The two middle suspension arms on the left of a small tracked robot each need a torsion spring: 60,000 a year, for dry indoor use.

Datum: pivot axis and the hull's thrust face, depths outward.
- The coil sits round a 5.55 mm sleeve, in an arm pocket of 4.1 mm radius whose floor is at depth 4.5. The hull's flange is at depth 0.2.
- One leg bears on a 1.3 mm hull pin, 8.9 aft and 5 below the pivot, ending at depth 1.9.
- The other leg lies in the arm's hollow, which starts at depth 2.1 and runs aft, tapering to 1.4 mm radius at 14.7 from the pivot.
- The arm rests 17° below level and rises 27.6°.
- Rate: 30 to 40 N mm a radian, with under 5 N mm at rest.
- The coil must never grip the sleeve.

Wire of 0.7 mm sets the rate. With a 7.2 mm mean diameter, 2.64 turns and a third of each leg, 65.6 mm of wire works: 190,000 × 0.0118 / 65.6 = 34 N mm a radian. Five degrees of winding at rest gives 3 N mm. The program draws the spring with that winding in it, as it sits at rest. It must be made with the arm's leg 5° further down, so that the free coil sweeps 943.7° and not the 948.7° drawn. At full rise the moment is 19 N mm, about 620 MPa, which is low for 301 in spring temper. Stainless needs no plating.

The coil is wound right-handed, so a rising arm closes it. Its bore then shrinks to 6.3 mm and still clears the 5.55 sleeve.

It is wound open, at a pitch of 1.2. That sets the two legs 3.2 mm apart in depth: one at 0.7, on the hull's pin, and the other at 3.9, well inside the arm's hollow, where it cannot slip over the edge. The leg in the arm is 9 mm long; the one on the hull runs 1.3 mm past the pin's centre.

The part in build123d (millimetres):

```python
"""Left spring, drawn as fitted with the arm at rest, not free.

The pivot axis is x = y = 0, with x aft and y down. z = 0 is 0.7 outward of the hull's thrust face, and -z points outward.
"""

import functools
from math import asin, atan2, cos, degrees, dist, radians, sin, sqrt
from build123d import *

LEFT, RIGHT = 1, -1
ARM_L = 14.7
ARM_REST = 17
ARM_R = 5
ARM_NECK_R = 2.3
ARM_RIM = 0.9
ANCHOR_AT = (8.9, 5)
ANCHOR_D = 1.3
MIDDLE_SPRING = (0.7, 5)
SPRING_OUTER_R = 3.95
SPRING_PITCH = 1.2
SPRING_TURNS = 2
SPRING_LEG = 9


def polar(r, angle, centre=(0, 0)):
    return centre[0] + r * cos(angle), centre[1] + r * sin(angle)


def spring_layout():
    """Heading of the fixed leg, its length, and the coil's sweep, in degrees and mm."""
    reach, across = dist((0, 0), ANCHOR_AT), SPRING_OUTER_R + ANCHOR_D / 2
    fixed = degrees(atan2(ANCHOR_AT[1], ANCHOR_AT[0]) + asin(across / reach))
    moving = ARM_REST - degrees(asin((SPRING_OUTER_R - ARM_R + ARM_RIM) / SPRING_LEG + (ARM_R - ARM_NECK_R) / ARM_L))
    return fixed, sqrt(reach ** 2 - across ** 2) + ANCHOR_D, 360 * SPRING_TURNS + 180 + fixed - moving


def spring_radius(spring):
    return SPRING_OUTER_R - spring[0] / 2


def spring_path(side, spring):
    """From the tip of the fixed leg, round the pivot, to the tip of the leg in the arm; x aft, y down."""
    fixed, leg, sweep = spring_layout()
    coil = Edge.make_helix(SPRING_PITCH, SPRING_PITCH * sweep / 360, spring_radius(spring), lefthand=True).rotate(Axis.Z, fixed - 90)
    first, last = Vector(polar(leg, radians(fixed))), Vector(polar(SPRING_LEG, radians(fixed + 180 - sweep)))
    path = Wire([Edge.make_line(coil @ 0 + first, coil @ 0), coil, Edge.make_line(coil @ 1, coil @ 1 + last)])
    return path if side == RIGHT else path.mirror(Plane.XY)


def wire_form(path, d):
    with BuildPart() as form:
        with BuildSketch(Plane(path @ 0, z_dir=path % 0)):
            Circle(d / 2)
        sweep(path=path, is_frenet=True)
    return form.part


@functools.cache
def make_left_spring():
    return wire_form(spring_path(LEFT, MIDDLE_SPRING), MIDDLE_SPRING[0])


result = make_left_spring()
```
